On a robot's dosing head a thick cable conduit needs a fixed point, so that its movement does not reach the plugs behind it. Heights are from the top of an aluminium block, sideways distances from its centre line.
- Fix to the block's flat side, 88 wide. Vertical M8 screw holes, 30 off centre and 11 behind that side, reach 23 down.
- Hold a bought clamp for a 54 conduit at 51 up, 24 to the front. It stands on an M8 stud, 10 long, and holds the conduit's middle 40 off its seat.
- On the block stands a servo cylinder. Its flange, 14 high, is flush with that side; its body lies 21 behind.
- The conduit may tug with 200 N in any direction as the head turns.
- One per head, 1,000 a year.

Block side and clamp lie in parallel planes, so a flat strip will do. It is laser-cut from S235 and needs no bend.

The strip is 36 wide and 134 long, with corners of 8, and stays within the block's width. Two M6 screws hold it, 31 and 53 below the top. There they pass under the ends of the M8 holes, and as a pair they stop the strip from turning.

The clamp's stud screws straight into the plate. At 6 mm thick the plate gives it nearly five turns, and the stud's end stands out 4 behind, well short of the cylinder.

The conduit is held 82 above the upper screw and 43 off the plate's middle, so a tug of 200 N has a lever of up to 93: 18.5 N m. At that hole the section has 176 mm³, so the stress is 105 MPa, less than half of the steel's yield.

CAD program (build123d, mm):

```python
"""Conduit bracket, lying flat: x runs to the rear from the block's centre line, y up from 95 below the block's top, z out from its side."""

import math
from build123d import *

CLEARANCE = {3: 3.4, 4: 4.5, 5: 5.5, 6: 6.6, 8: 9, 10: 11, 12: 13.5, 16: 17.5}
BRACKET_THICK = 6
CONDUIT_PLATE, CONDUIT_SCREWS, CONDUIT_CLAMP_AT = (-42, -6, 30, 164), [(-16, 42), (-16, 64)], (-24, 146)  # the strip's edges, its screws and the clamp's stud
CLAMP_STUD = 8
WAYS = {"+X": (1, 0, 0), "-X": (-1, 0, 0), "+Y": (0, 1, 0), "-Y": (0, -1, 0), "+Z": (0, 0, 1), "-Z": (0, 0, -1)}


def polar(radius, angle, about=(0, 0)):
    return about[0] + radius * math.cos(math.radians(angle)), about[1] + radius * math.sin(math.radians(angle))


def point(axis, level, at):
    """A point at that level of an axis; at holds its other two coordinates, in the order x, y, z."""
    k = "XYZ".index(axis)
    return Vector(*at[:k], level, *at[k:2])


def on(way, level, points=((0, 0),)):
    """Frames on a face that looks along way; their z points out of it."""
    across = (0, 1, 0) if way[1] == "X" else (1, 0, 0)
    return [Location(Plane(point(way[1], level, p), x_dir=across, z_dir=WAYS[way])) for p in points]


def tangents(circles):
    """For each circle of an outline: where the belt meets it, the middle of its arc, and where the belt leaves it."""
    normals = []
    for (u0, v0, r0), (u1, v1, r1) in zip(circles, circles[1:] + circles[:1]):
        normals.append(math.degrees(math.atan2(v1 - v0, u1 - u0) - math.acos((r0 - r1) / math.hypot(u1 - u0, v1 - v0))))
    arcs = []
    for k, (u, v, r) in enumerate(circles):
        sweep = (normals[k] - normals[k - 1]) % 360 - (360 if r < 0 else 0)
        arcs.append([polar(r, normals[k - 1] + sweep * share, (u, v)) for share in (0, 0.5, 1)])
    return arcs


def oblong(u0, u1, v0, v1, radius):
    """The outline of a rectangle with round corners."""
    return [(u1 - radius, v0 + radius, radius), (u1 - radius, v1 - radius, radius), (u0 + radius, v1 - radius, radius), (u0 + radius, v0 + radius, radius)]


def sketch(axis, level, outline):
    """A face across an axis, from one circle, a belt round several, or plain corners."""
    if len(outline) == 1:
        return Face(Wire.make_circle(outline[0][2], Plane(on("+" + axis, level, outline)[0])))
    if len(outline[0]) == 2:
        return Face(Wire.make_polygon([point(axis, level, p) for p in outline]))
    arcs = [[point(axis, level, p) for p in arc] for arc in tangents(outline)]
    with BuildLine() as belt:
        for arc, following in zip(arcs, arcs[1:] + arcs[:1]):
            ThreePointArc(*arc)
            Line(arc[2], following[0])
    return Face(belt.wire())


def slab(axis, outline, start, end, draft=0, edge=0):
    """An outline extruded along an axis; it narrows by its draft, and its far edge may be rounded."""
    face, way = sketch(axis, start, outline), point(axis, end - start, (0, 0))
    with BuildPart() as body:
        extrude(face if face.normal_at().dot(way) > 0 else -face, way.length, taper=draft)
        if edge:
            fillet(body.faces().sort_by(Axis((0, 0, 0), way))[-1].edges(), edge)
    return body.part


def revolved(profile):
    """A body of revolution about z from its corners (radius, z)."""
    with BuildPart() as body:
        revolve(sketch("Y", 0, profile), Axis.Z)
    return body.part


def put(shape, places, mode=Mode.ADD):
    add([shape.moved(place) for place in places], mode=mode)


def bore(places, d, depth, lead=0, above=0):
    """Flat-bottomed holes, with a lead-in at the face, or cleared for some way above it."""
    mouth = [(d / 2, -lead), (d / 2 + lead, 0), (0, 0)] if lead else [(d / 2, above), (0, above)]
    put(revolved([(0, -depth), (d / 2, -depth), *mouth]), places, Mode.SUBTRACT)


with BuildPart() as bracket:
    add(slab("Z", oblong(*CONDUIT_PLATE, 8), 0, BRACKET_THICK))
    bore(on("+Z", BRACKET_THICK, CONDUIT_SCREWS), CLEARANCE[6], BRACKET_THICK)
    bore(on("+Z", BRACKET_THICK, [CONDUIT_CLAMP_AT]), CLAMP_STUD, BRACKET_THICK)

result = bracket.part
```
